This cover closes the battery bay in the underside of a toy car. A 72 g pack and its loose plug lie on it. Positions are x forward and y left from the car's centre, and z up from its underside.

- Fill a recess from x −28.3 to 2.9 and y −31.4 to 35.1, 1.5 mm deep, flush with the underside.
- Rear edge: two slots 7.6 mm wide at y −16 and 20, from z 1.5 to 3.4, run 1.8 mm in behind the recess.
- Front edge: a well from y −17.5 to −7.7, 17 mm high. Its front wall at x 10.5 has a ledge at z 4 that faces up, and a finger recess 2.6 mm deep runs on to x 14.6.
- An M2.5 screw at (5.7, 12.5) enters a brass insert at z 8. It has a 4 mm thread and a 1.7 mm waist 6 mm long. A round recess of 4 mm radius, 3.5 mm deep, surrounds it.
- The screw must stay with the cover when undone, and the cover must hold itself shut while the screw is driven.
- A child's parent opens it by fingernail. 100,000 a year.

The cover has to hold itself, then be locked by a screw that can't get lost. It is moulded in ABS, which is cheap and springy enough for a latch.

The plate is 1.5 mm thick with 0.2 mm of play all round. Two tabs, 7 mm wide and 1 mm thick, hook into the rear slots, so the cover swings shut about that edge.

In front stands a hairpin latch, 16 mm high. Folding the spring gives it two long legs in a short well. Its barb overlaps the ledge by 0.7 mm. The 2.1 mm gap at the mouth lets the barb clear, and then the legs meet, which stops anyone bending it much further. A 1 mm lip takes the fingernail, and a side core in the mould forms the groove above it.

The screw's hole is 2.1 mm: wider than the waist, narrower than the thread. The thread is driven through once and can't fall back out. The head sits in a 5 mm counterbore, below the surface.

CAD program (CadQuery, mm):

```python
"""Battery hatch, in its place in the car. z = 0 lies 1 mm above the car's underside, so heights here are 1 mm less than in the brief."""

import cadquery as cq

DRAFT = 1
SHUT_DRAFT = 3.5
HEAD_ROOM = 4.8
FLOOR = -1
HATCH_X, HATCH_Y, HATCH_T, HATCH_GAP = (-28.3, 2.9), (-31.4, 35.1), 1.5, 0.2
HATCH_TAB_YS = (-16, 20)
HATCH_TAB_W = 7
LATCH_Y, LATCH_W, LATCH_PLAY, LATCH_CATCH, FINGER_END = -12.6, 9.8, 0.45, (10.5, 3), 14.6
LATCH_TOP, LATCH_BARB, LATCH_LIFT, LATCH_T, LATCH_GAP = 15, 0.7, 0.6, 1.6, (2.1, 1.5)  # the gap at the hairpin's mouth and at its bend
LATCH_FACE = 9.6
NAIL_LIP = 1
GRIP_X, GRIP_PITCH, GRIP_LENGTHS, GRIP_GROOVE = -2.8, 1.5, (6.6, 5, 3.4, 1.8), (0.8, 0.3)
HATCH_SCREW, HATCH_LUG_R, HATCH_LUG_TOP = (5.7, 12.5), 4, 2.5
CAPTIVE_HOLE = 2.1


def slab(x0, x1, y0, y1, z0, z1, draft=0):
    """A block between its edges, narrowing upwards by the draft."""
    return (
        cq.Workplane("XY", origin=((x0 + x1) / 2, (y0 + y1) / 2, z0))
        .rect(x1 - x0, y1 - y0)
        .extrude(z1 - z0, taper=draft)
    )


def across(points, y0, y1):
    """Extrudes a side view (x, z) from y0 to y1."""
    return cq.Workplane("XZ", origin=(0, y1, 0)).polyline(points).close().extrude(y1 - y0)


def hatch_lug(x0, r, z0, z1, draft=0):
    """The screw's lug: round at the screw, and straight from there back to x0."""
    x, y = HATCH_SCREW
    return (
        cq.Workplane("XY", origin=(0, 0, z0))
        .moveTo(x0, y - r)
        .lineTo(x, y - r)
        .threePointArc((x + r, y), (x, y + r))
        .lineTo(x0, y + r)
        .close()
        .extrude(z1 - z0, taper=draft)
    )


LATCH_SIDES = (LATCH_Y - LATCH_W / 2, LATCH_Y + LATCH_W / 2)


def hatch_latch():
    """The hatch's hairpin latch: its barb drops behind the chassis' edge, and its legs meet before they yield."""
    (catch, ledge), root, (mouth, bend) = LATCH_CATCH, HATCH_X[1], LATCH_GAP
    tip, under, foot, crown = catch + LATCH_BARB, ledge + LATCH_LIFT, root + LATCH_T, LATCH_TOP - LATCH_T
    free = foot + 0.2 + bend
    profile = [
        (root - 1, FLOOR),
        (foot, FLOOR),
        (foot + 0.2, crown),
        (free, crown),
        (foot + mouth, FLOOR),
        (LATCH_FACE, FLOOR),
        (LATCH_FACE, under),
        (tip, under),
        (tip, under + 0.5),
        (free + LATCH_T + 0.15, under + 4.8),
        (free + LATCH_T, LATCH_TOP),
        (root + 0.25, LATCH_TOP),
        (root + 0.1, FLOOR + HATCH_T),
        (root - 1, FLOOR + HATCH_T),
    ]
    plan = slab(0, FINGER_END, LATCH_SIDES[0] + LATCH_PLAY, LATCH_SIDES[1] - LATCH_PLAY, FLOOR, LATCH_TOP + 1, SHUT_DRAFT - 1)
    return (
        across(profile, *LATCH_SIDES)
        .edges("|Y and >>Z[-2]").fillet(0.7)  # inside of the bend
        .edges("|Y and >Z").fillet(2.2)  # outside of the bend
        .intersect(plan)
    )


top = FLOOR + HATCH_T
hatch = (
    slab(HATCH_X[0] + HATCH_GAP, HATCH_X[1] - HATCH_GAP, HATCH_Y[0] + HATCH_GAP, HATCH_Y[1] - HATCH_GAP, FLOOR, top)
    .edges("|Z").fillet(1 - HATCH_GAP)
    .union(hatch_lug(0, HATCH_LUG_R - HATCH_GAP, FLOOR, top))
    .faces("<Z").edges().chamfer(0.25)
)

lug_r = HATCH_LUG_R - HATCH_GAP - 0.1
hatch = hatch.union(hatch_lug(HATCH_SCREW[0] - lug_r, lug_r, top, HATCH_LUG_TOP, DRAFT))
hatch = hatch.union(hatch_latch())

# a nail lifts the hatch by this lip
hatch = hatch.union(
    slab(LATCH_FACE - 2, LATCH_FACE + NAIL_LIP, LATCH_SIDES[0] + 1, LATCH_SIDES[1] - 1, FLOOR, FLOOR + NAIL_LIP)
    .edges("|Z").fillet(1.2)
)

for k, length in enumerate(GRIP_LENGTHS):  # thumb grip
    hatch = (
        hatch.copyWorkplane(cq.Workplane("XY", origin=(GRIP_X - k * GRIP_PITCH, LATCH_Y, FLOOR)))
        .rect(GRIP_GROOVE[0], length)
        .cutBlind(GRIP_GROOVE[1], taper=20)
    )

tab = [
    (HATCH_X[0] - 1.2, top + 0.1),
    (HATCH_X[0] + HATCH_GAP, top + 0.1),
    (HATCH_X[0] + HATCH_GAP, top),
    (HATCH_X[0] + 3.2, top),
    (HATCH_X[0] + 2, top + 1.1),
    (HATCH_X[0] - 1.2, top + 1.1),
]
for y in HATCH_TAB_YS:
    hatch = hatch.union(across(tab, y - HATCH_TAB_W / 2, y + HATCH_TAB_W / 2))

hatch = (
    hatch.copyWorkplane(cq.Workplane("XY", origin=(*HATCH_SCREW, FLOOR)))
    .circle((HEAD_ROOM + 0.2) / 2)
    .cutBlind(HATCH_LUG_TOP - HATCH_T - FLOOR)
    .copyWorkplane(cq.Workplane("XY", origin=(*HATCH_SCREW, FLOOR)))
    .circle(CAPTIVE_HOLE / 2)
    .cutBlind(HATCH_LUG_TOP - FLOOR)  # the screw's thread is driven through once, and then keeps it in the hatch
)

result = hatch
```
